- Tread of a free-running side wheel on a pool-cleaning robot; it rolls on tile, liner or concrete under water and on the poolside.
- Datum: wheel axis and mid-plane.
- It sits on a polypropylene rim 35 wide, 65.6 across at the mid-plane and 64.8 at both edges, and must not creep or come off.
- The axle is 36 above the floor, which sets the rolling radius.
- Wheel well: 40 radius round the axle; inner wall 19.5 from the mid-plane.
- Load: 45 N on the poolside with the robot full, about 3 N under water.
- Chlorinated or salt water, sun. 40,000 a year.

With only about 3 N on it under water, the tread has to grip by softness and edges. I use TPE, moulded straight onto the polypropylene rim. A suitable grade bonds to it, so there is no stretching-on by hand and no creep. The rim's slight crown, 0.4 mm higher in the middle, also holds the tread sideways.

The tread is 3.2 mm thick at the middle and 72 mm across. It falls by 1.2 mm in radius towards each edge, so the wheel turns easily on the spot. Two rows of 24 cross grooves, 1.4 mm deep near the middle, give edges and let water out. The rows are staggered by half a pitch, so the wheel doesn't drop into a groove across its whole width. They stop 2 mm short of the mid-plane on each side, which leaves a plain band. The grooves widen outward, so each mould half pulls off along the axis. About 1.8 mm of rubber stays under them.

CAD program (CadQuery, mm):

```python
"""Tyre."""

import cadquery as cq

WHEEL_R = 36
WHEEL_W = 35
WHEEL_GROOVES = 24

RIM_SEAT = WHEEL_R - 3.2  # where the tread is moulded on

half = WHEEL_W / 2
tyre = (
    cq.Workplane("XZ")
    .moveTo(WHEEL_R - 1.2, -half)
    .lineTo(RIM_SEAT - 0.4, -half)
    .lineTo(RIM_SEAT, 0)
    .lineTo(RIM_SEAT - 0.4, half)
    .lineTo(WHEEL_R - 1.2, half)
    .threePointArc((WHEEL_R, 0), (WHEEL_R - 1.2, -half))
    .close()
    .revolve(360, (0, 0, 0), (0, 1, 0))
)

groove = (
    cq.Workplane("XY", origin=(0, 0, 2))
    .placeSketch(cq.Sketch().rect(4, 3.8).vertices().fillet(0.6))
    .extrude(half + 1 - 2, taper=-1.2)
)
grooves = [groove.val(), groove.mirror("XY").val()]
for row, tool in enumerate(grooves):
    tyre = tyre.cut(
        cq.Workplane("XY")
        .polarArray(WHEEL_R + 0.6, (row / 2 + 0.25) * 360 / WHEEL_GROOVES, 360, WHEEL_GROOVES)
        .eachpoint(lambda loc: tool.moved(loc))
    )

result = tyre
```
